In each spindle of a bar lathe a tube carries the closing push from two fingers at the rear to the sleeve that shuts the collet; it turns at up to 8,000 rpm, and in the main spindle bar of up to 32 mm runs through it. Measured rearward from the sleeve's end face, which spans diameters 35 to 55.96 and has a cross slot 10.1 wide and 5 deep, the spindle's bore of 48 begins at 5, and at 421 two opposite heels, 10 wide, press on whatever lies outside a radius of 21, with about 7 kN in all and a stroke of about 1 mm. Of the 600 tubes needed a year, half also hold a bronze ejector bush, 40.04 in diameter and 24 long with 1 mm chamfers, whose rear end stands at 25.

The push runs lengthwise, so I first check the wall where it is thinnest: 7,000 / (π/4 × (47.92² - 40²)) = 13 N/mm². The heels ask for more. Each puts 3,500 N on about 10 x 2.3 mm of the end face, or 150 N/mm², which C45 bears. The 7 kN is an estimate still to be tested.

The tube is turned, and ground outside to 47.92, so it slides in the 48 bore with 0.08 of play. Its bore of 39 leaves 3.5 mm all round the bar.

Two milled dogs, 10 wide and 4 long, enter the sleeve's slot and make the tube turn with it. They end 1 mm short of the slot's floor, so the shoulder beside them takes the push.

The first 29 mm are bored 40. The bush is a press fit there, pressed in until its front end stands 1 mm behind the dogs' shoulder. The step to 39 is only 0.5 mm high, less than the bush's chamfer, and would let it go about 0.5 mm too deep. Every tube gets this seat, so one piece serves both spindles.

The model, in build123d:

```python
"""Push tube. x runs rearward along its axis; the sleeve's end face lies at x = 135."""

import math
from dataclasses import dataclass
from build123d import *

CHAMFER = 0.5
FINGER_X = 562
DOG_HALF = 5
CUT = Mode.SUBTRACT


def point(axis, w, u, v):
    return Vector(*{"x": (w, u, v), "y": (u, w, v), "z": (u, v, w)}[axis])


def rect(u0, u1, v0, v1, r=0):
    return [(u0, v0, r), (u1, v0, r), (u1, v1, r), (u0, v1, r)]


def rounded(corners, radii, closed):
    """Lines through the corners, joined by tangent arcs."""
    spans = []
    for k, (corner, r) in enumerate(zip(corners, radii)):
        if not r:
            spans.append((corner, None, corner))
            continue
        back, on = (corners[k - 1] - corner).normalized(), (corners[(k + 1) % len(corners)] - corner).normalized()
        half = math.acos(back.dot(on)) / 2
        reach = r / math.tan(half)
        spans.append((corner + back * reach, corner + (back + on).normalized() * (r / math.sin(half) - r), corner + on * reach))
    edges = []
    for k, (start, middle, end) in enumerate(spans):
        if middle is not None:
            edges.append(Edge.make_three_point_arc(start, middle, end))
        following = spans[(k + 1) % len(spans)][0]
        if (closed or k + 1 < len(spans)) and (following - end).length > 1e-6:
            edges.append(Edge.make_line(end, following))
    return Wire(edges)


def sketch(axis, w, corners):
    """A face through corners (u, v) or (u, v, radius)."""
    return Face(rounded([point(axis, w, *c[:2]) for c in corners], [c[2] if len(c) > 2 else 0 for c in corners], True))


def prism(axis, w0, w1, corners, mode=Mode.ADD):
    extrude(sketch(axis, w0, corners), amount=w1 - w0, dir=point(axis, 1, 0, 0), mode=mode)


def block(x0, x1, y0, y1, z0, z1, mode=Mode.ADD):
    prism("z", z0, z1, rect(x0, x1, y0, y1), mode)


def turned(axis, profile, at=(0, 0), mode=Mode.ADD):
    """A body of revolution through (w, diameter) or (w, diameter, radius)."""
    corners = [(profile[0][0], 0), *profile, (profile[-1][0], 0)]
    section = rounded([point(axis, c[0], at[0] + c[1] / 2, at[1]) for c in corners], [c[2] if len(c) > 2 else 0 for c in corners], True)
    revolve(Face(section), Axis(point(axis, 0, *at), point(axis, 1, 0, 0)), mode=mode)


def lands(start, steps, side=1):
    """Corners (w, diameter) of a shaft through steps of (diameter, end) or (diameter, end, chamfer). Each outer corner that has room is chamfered."""
    corners = []
    for k, (d, end, *size) in enumerate(steps):
        c = size[0] if size else CHAMFER
        first, last = (c and (j not in range(len(steps)) or side * (d - steps[j][0]) >= 2 * c + 0.5) for j in (k - 1, k + 1))
        corners += [(start, d - 2 * side * c), (start + c, d)] if first else [(start, d)]
        corners += [(end - c, d), (end, d - 2 * side * c)] if last else [(end, d)]
        start = end
    return corners


def seats(start, steps):
    """The same for a bore."""
    return lands(start, steps, -1)


@dataclass
class Section:
    """A turned piece: corners (w, diameter) of its outside and its bore, with w rising."""
    outside: list
    inside: list = None
    axis: str = "x"
    at: tuple = (0, 0)


def revolved(section):
    turned(section.axis, section.outside, section.at)
    if section.inside:
        turned(section.axis, section.inside, section.at, CUT)


PUSH_TUBE = Section(lands(131, [(47.92, FINGER_X - 6)]), seats(131, [(40, 160), (39, FINGER_X - 6, 0)]))

with BuildPart() as piece:
    revolved(PUSH_TUBE)
    for side in (-1, 1):
        block(131, 135, side * DOG_HALF, side * 24, -24, 24, CUT)

result = piece.part
```
